- Holds the two brush terminals of a small motor, insulates them from its steel cover and sets the brushes' angle to the magnets.
- Datum: inner face of the cover; depths run toward the rotor.
- Cover: 0.8 mm sheet with two openings, 5.0 by 2.4 mm, 9.15 mm either side of the axis. Outside it, the encoder's base lies 2.1 mm from the datum.
- Terminals: 2.0 by 0.5 mm strips through those openings, with wider feet that stop at 0.8 mm depth. Spring arms and brushes hang on them, 2.4 mm deep.
- Magnets: two arcs ending at 7.3 mm depth, with gaps of 7.2 mm between them, at right angles to the brushes. They must not creep toward the cover. A wire spring lies in each gap from 10 mm depth on.
- Motor housing: bore 22.4 mm.
- Commutator: 5.0 mm across, on the axis; its copper ends at 0.4 mm depth, and its hub, 4.2 mm across, runs on to 0.3 mm outside the datum.
- Two assembly pins, 1.0 mm, pass at radius 4.45 mm.
- Warm, with brush sparks.
- 50,000 a year.

Brush timing depends on the magnets, so I take it from them directly. Two fingers, 6.9 mm wide, reach into the gaps between the arcs. The 0.3 mm of play lets the brushes turn by less than 1° either way. Shoulders beside the fingers end 0.3 mm short of the magnets and stop them creeping.

The body is a shallow dish, 22 mm across, with floor and wall of 0.8 mm. Its wall insulates the spring arms from the housing. The 10.4 mm opening clears the commutator and the assembly pins.

Two towers pass through the cover and stand 2 mm high, so plastic lies between each terminal and the sheet's edge. They are 0.1 mm larger than the openings and hold the carrier by their press fit. The terminal slots are 0.1 mm narrower than the strips, for the same reason.

Glass-filled, flame-retardant polyamide suits the heat and sparks. Everything draws along the axis, so the mould needs no slides.

The part in FreeCAD (millimetres):

```python
"""Brush carrier. Its back lies on the cover at z = 0, and the towers take the terminals through the cover. Depths toward the rotor run to -z.

A finger enters each gap between the magnets: it times the brushes, and its shoulders stop the magnets."""

import math
import FreeCAD as App
import Part
from FreeCAD import Vector

BODY_D = 25
LEAD_IN = 0.3
PLASTIC_DRAFT, MOULD_CORNER_R = 0.75, 0.3
MOULDED_PRESS = 0.1
PLATE_T = 4.5
SLEEVE_L = 12
REAR_PLATE_AT = PLATE_T + SLEEVE_L
MOTOR_AT = REAR_PLATE_AT + PLATE_T
CAN_L = 30.8
DENT_Z = 3.4
RIM_DEPTH = 2.1
COVER_AT = MOTOR_AT + CAN_L - RIM_DEPTH
MAGNET_L = 18
MAGNET_GAP = 7.2
MAGNET_AT = MOTOR_AT + DENT_Z
TERMINAL_R = 9.15
TERMINAL_T = 0.5
TERMINAL_W = 2
CARRIER_D, CARRIER_FLOOR, CARRIER_WALL, CARRIER_H, CARRIER_BORE = 22, 0.8, 0.8, 4, 10.4
FINGER_PLAY, FINGER_L, FINGER_STOP_W, FINGER_ROOT_W = 0.3, 1.8, 9.6, 12
TOWER_W, TOWER_T, TOWER_H, TOWER_CORNER_R = 5, 2.4, 2, 0.5


def tan(degrees):
    return math.tan(math.radians(degrees))


def turned(corners):
    """A round piece, from the corners (r, z) of its half section."""
    points = [Vector(r, 0, z) for r, z in corners]
    face = Part.Face(Part.makePolygon(points + points[:1]))
    return face.revolve(Vector(0, 0, 0), Vector(0, 0, 1), 360)


def block(x, y, width, thickness, bottom, top):
    """A box centred on (x, y), from bottom to top."""
    corner = Vector(x - width / 2, y - thickness / 2, bottom)
    return Part.makeBox(width, thickness, top - bottom, corner)


def tower(x, y):
    body = block(x, y, TOWER_W + MOULDED_PRESS, TOWER_T + MOULDED_PRESS, 0, TOWER_H)
    upright = [e for e in body.Edges if e.BoundBox.ZLength > TOWER_H / 2]
    body = body.makeFillet(TOWER_CORNER_R + MOULDED_PRESS / 2, upright)
    top = [e for e in body.Edges if e.BoundBox.ZMin > TOWER_H / 2]
    return body.makeChamfer(LEAD_IN, top)


stop = MAGNET_AT + MAGNET_L + FINGER_PLAY - COVER_AT
tip, finger = stop - FINGER_L, (MAGNET_GAP - FINGER_PLAY) / 2
r, lean = CARRIER_D / 2, -tip * tan(PLASTIC_DRAFT)
towers = ((0, TERMINAL_R), (0, -TERMINAL_R))

carrier = turned([
    (CARRIER_BORE / 2, 0), (r, 0), (r - lean, tip), (r - CARRIER_WALL, tip),
    (r - CARRIER_WALL - lean, -CARRIER_FLOOR), (CARRIER_BORE / 2, -CARRIER_FLOOR)])
# the inside corner between floor and wall
inside = [
    e for e in carrier.Edges
    if isinstance(e.Curve, Part.Circle)
    and abs(e.Curve.Center.z + CARRIER_FLOOR) < 1e-4
    and e.Curve.Radius > CARRIER_BORE / 2 + 1]
carrier = carrier.makeFillet(MOULD_CORNER_R, inside)

# the wall is cut away on both sides of the fingers
points = [Vector(-BODY_D, y, z) for y, z in (
    (BODY_D, -CARRIER_H), (FINGER_ROOT_W / 2, -CARRIER_H), (FINGER_STOP_W / 2, stop), (finger, stop),
    (finger, tip + 2 * LEAD_IN), (finger - LEAD_IN, tip), (BODY_D, tip))]
side = Part.Face(Part.makePolygon(points + points[:1])).extrude(Vector(2 * BODY_D, 0, 0))
carrier = carrier.cut(side).cut(side.mirror(Vector(0, 0, 0), Vector(0, 1, 0)))

carrier = carrier.multiFuse([tower(x, y) for x, y in towers]).removeSplitter()
for x, y in towers:
    carrier = carrier.cut(block(x, y, TERMINAL_W - MOULDED_PRESS, TERMINAL_T, -TOWER_H, TOWER_H))

result = carrier
Part.show(result)
```
